A body-powered prosthesis bends its elbow by a cable that passes a small pulley on the side of the forearm. This part ties that pulley to the forearm shell. Measured from the elbow axis, an M3 screw fixes it to the shell 28 mm along the forearm's centreline, and the pulley's own M3 screw sits 40 mm along and 19 mm above that line.

The cable's direction changes as the elbow bends through 135 degrees, and its resultant pull on the pulley reaches about 150 N. The part's fixed end lies on a low boss on the shell's side, and its pulley end reaches over a notch in the shell that takes the upper arm at full bend. Clothing is near. Two are made a year.

A metal bracket would hold the pulley in one plane while the cable's direction changes with the elbow. I choose 2 mm leather instead: it is strong in tension but gives sideways, so the pulley can tilt into line with its cable. It also has no hard edge to catch a sleeve.

The shape is the simplest that joins the two screws, which lie 22.5 mm apart: a strip 13 mm wide with round ends. It is cut flat with a knife and needs no finish.

Both holes are 3.2 mm, with 4.9 mm of leather on either side. The net section is (13 - 3.2) x 2 = 19.6 mm², so 150 N gives 7.7 MPa, which good strap leather carries. The holes will stretch first, and a worn tab is replaced by undoing two screws.

The model, in build123d:

```python
"""Lift tab."""

import math
from build123d import *

def polar(radius, *angles):
    return [(radius * math.cos(math.radians(a)), radius * math.sin(math.radians(a))) for a in angles]


SADDLE_SCREWS = (28, 40, 47)
SHEAVE_AT = (19, 40)
ADD = Mode.ADD
CUT = Mode.SUBTRACT
WAY = {"x": Vector(1, 0, 0), "y": Vector(0, 1, 0), "z": Vector(0, 0, 1)}
CENTRE = [(0, 0)]


def point(axis, u, v, w):
    """The point w along the axis, with u and v on the other two axes in the order x, y, z."""
    return Vector({"x": (w, u, v), "y": (u, w, v), "z": (u, v, w)}[axis])


def across(axis, w):
    return {"x": Plane.YZ.offset(w), "y": Plane.XZ.offset(-w), "z": Plane.XY.offset(w)}[axis]


def closed(bits):
    """The sketch inside a chain of corners: each a point, a chamfer's two points or an arc's three."""
    with BuildSketch() as sketch:
        with BuildLine():
            for bit, after in zip(bits, bits[1:] + bits[:1]):
                if len(bit) > 1:
                    (Line if len(bit) == 2 else ThreePointArc)(*bit)
                if (bit[-1] - after[0]).length > 1e-6:
                    Line(bit[-1], after[0])
        make_face()
    return sketch.sketch


def outline(points):
    bits = []
    for before, (u, v, *size), after in zip(points[-1:] + points[:-1], points, points[1:] + points[:1]):
        here = Vector(u, v)
        a, b = ((Vector(p[:2]) - here).normalized() for p in (before, after))
        half = math.radians(a.get_angle(b)) / 2
        if not size:
            bits.append([here])
        elif size[0] < 0:
            bits.append([here - a * size[0], here - b * size[0]])
        else:
            leg, rise = size[0] / math.tan(half), size[0] / math.sin(half) - size[0]
            bits.append([here + a * leg, here + (a + b).normalized() * rise, here + b * leg])
    return closed(bits)


def rim(circles):
    def normal(a, b):
        return math.degrees(math.atan2(b[1] - a[1], b[0] - a[0]) - math.acos((a[2] - b[2]) / math.dist(a[:2], b[:2])))

    bits = []
    for before, here, after in zip(circles[-1:] + circles[:-1], circles, circles[1:] + circles[:1]):
        start = normal(before, here)
        turn = (normal(here, after) - start) % math.copysign(360, here[2])
        bits.append([Vector(here[:2]) + Vector(p) for p in polar(here[2], start, start + turn / 2, start + turn)])
    return closed(bits)


def slot(a, b, width):
    return rim([(*a, width / 2), (*b, width / 2)])


def slab(shape, w0, w1, axis="z", mode=ADD):
    """Extrudes an outline or a sketch from w0 to w1 along the axis."""
    sketch = outline(shape) if isinstance(shape, list) else shape
    extrude(across(axis, w0) * sketch, w1 - w0, dir=WAY[axis], mode=mode)


def rod(d, w0, w1, spots=CENTRE, axis="z", mode=ADD):
    add([Solid.make_cylinder(d / 2, w1 - w0, Plane(point(axis, *spot, w0), z_dir=WAY[axis])) for spot in spots], mode=mode)


with BuildPart() as tab:
    slab(slot((0, SADDLE_SCREWS[0]), SHEAVE_AT, 13), 0, 2)
    rod(3.2, 0, 2, [(0, SADDLE_SCREWS[0]), SHEAVE_AT], mode=CUT)

result = tab.part
```
